- Hides the screws and wires where a camera gimbal's arm is bolted to a motor. Three joints per gimbal, 60 covers a year.
- Datum: motor axis; z = 0 on the motor's end face; the arm leaves along −y.
- Motor: 54 mm across.
- Arm: 28 mm wide and 14 mm thick, lying on the motor's face. Its end reaches 19 mm past the axis.
- Arm's outer face, at z = 14: one M3 thread at (9, 0).
- Cover and arm move together, so there is no rubbing.
- The camera swings close by: nothing above z = 20, nothing outside the motor's diameter, no sharp edges.
- Load: handling only. Wires must stay reachable for service.

The cover is a shallow cap that continues the motor's 54 mm outline over the end of the arm. Sixty a year is too few for a mould, and the load is only a hand's grip, so I print it in PA12.

Inside, a 50 mm bore leaves a 2 mm wall. The arm's corners lie less than 23.6 mm from the axis, so they fit within its 25 mm radius. A slot 28.5 mm wide lets the arm out on one side, with 0.25 mm at each flank, and this also stops the cap from turning. One screw is then enough.

The roof is 3 mm thick and rests on the arm at z = 14. The skirt starts at z = 0.3, just off the motor, so the screw pulls the roof down on the arm and doesn't bend the skirt. The top is at z = 17. The M3 head is countersunk and the upper rim slopes inward, which leaves nothing for a lead to catch.

The model, in CadQuery:

```python
"""Motor cover."""

import cadquery as cq

CLEAR = {2: 2.4, 2.5: 2.9, 3: 3.4, 4: 4.5, 5: 5.5, 6: 6.6, 8: 9.0}
MOTOR_D = 54
ARM_T = 14
ARM_W = 28
COVER_SCREW = 9


def countersink(body, mouth, d):
    """Clearance holes for ISO 10642 heads."""
    return body.copyWorkplane(cq.Workplane("XY", origin=mouth)).cskHole(CLEAR[d], 2 * 1.12 * d, 90)


top = ARM_T + 3
cover = (
    cq.Workplane("XZ")
    .polyline([
        (0, 0.3),
        (MOTOR_D / 2, 0.3),
        (MOTOR_D / 2, top - 4),
        ((MOTOR_D - 2) / 2, top - 1.5),
        ((MOTOR_D - 7) / 2, top),
        (0, top),
    ])
    .close()
    .revolve(360, (0, 0, 0), (0, 1, 0))
)
cover = cover.cut(cq.Workplane("XY").circle((MOTOR_D - 4) / 2).extrude(ARM_T))
cover = cover.cut(
    cq.Workplane("XY")
    .box(ARM_W + 0.5, MOTOR_D, ARM_T, centered=(True, False, False))
    .translate((0, -MOTOR_D, 0))
)
cover = countersink(cover, (COVER_SCREW, 0, top), 3)

result = cover
```
